- One of two identical pieces that together keep the balls of a bearing evenly spaced.
- The balls: eight, 7.94 mm, on a 34 mm circle. They are already between the rings, so the pieces come in from either side and meet at the plane of the ball centres.
- Free space between the rings: 29 to 39 mm in diameter.
- Rubber seals begin 5.2 mm from the ball centres on each side.
- It is guided by the balls alone, in grease, and turns at about 1,150 rpm when the shaft runs at 3,000.
- It must not come apart in service.
- 200,000 pieces a year.

Load on a cage is small, so thin strip is enough, and 200,000 a year pays for press tools. I use 0.6 mm DC01, pressed into a wave of eight domes with flats between them.

The domes have an inside radius of 4.12 mm, which gives each ball 0.15 mm all round. Their outsides reach 4.72 mm from the centre plane, about 0.5 mm short of the seals. The ring is 3.6 mm wide, from 30.4 to 37.6 mm in diameter, and clears both bearing rings by 0.7 mm.

The flats of the two halves meet and are joined by eight 1.2 mm rivets through 1.3 mm holes. The holes are pierced after forming, so the press doesn't pull them out of place. Bends of 0.6 mm blend the domes into the flats and still leave room for a 2.1 mm rivet head.

CAD program (CadQuery, mm):

```python
"""Cage half."""

import cadquery as cq

BALLS, BALL_D, BALL_CIRCLE = 8, 7.94, 34  # 5/16 inch balls
CAGE_T, CAGE_WIDE, POCKET_R, CAGE_BEND = 0.6, 3.6, BALL_D / 2 + 0.15, 0.6
RIVET_HOLE = 1.3


def cage_form(skin):
    """All that lies under the cage's inner (0) or outer (CAGE_T) skin."""
    pockets = (
        cq.Workplane("XY")
        .polarArray(BALL_CIRCLE / 2, 0, 360, BALLS)
        .sphere(POCKET_R + skin)
    )
    return (
        cq.Workplane("XY", origin=(0, 0, skin))
        .circle(BALL_CIRCLE)
        .extrude(-BALL_D)
        .union(pockets)
        .faces("|Z")
        .faces(">Z")
        .edges(cq.selectors.RadiusNthSelector(0))
        .fillet(CAGE_BEND + CAGE_T - skin)
    )


cage = (
    cq.Workplane("XY")
    .circle((BALL_CIRCLE + CAGE_WIDE) / 2)
    .circle((BALL_CIRCLE - CAGE_WIDE) / 2)
    .polarArray(BALL_CIRCLE / 2, 180 / BALLS, 360, BALLS)
    .circle(RIVET_HOLE / 2)
    .extrude(BALL_D)
    .intersect(cage_form(CAGE_T))
    .cut(cage_form(0))
)

result = cage
```
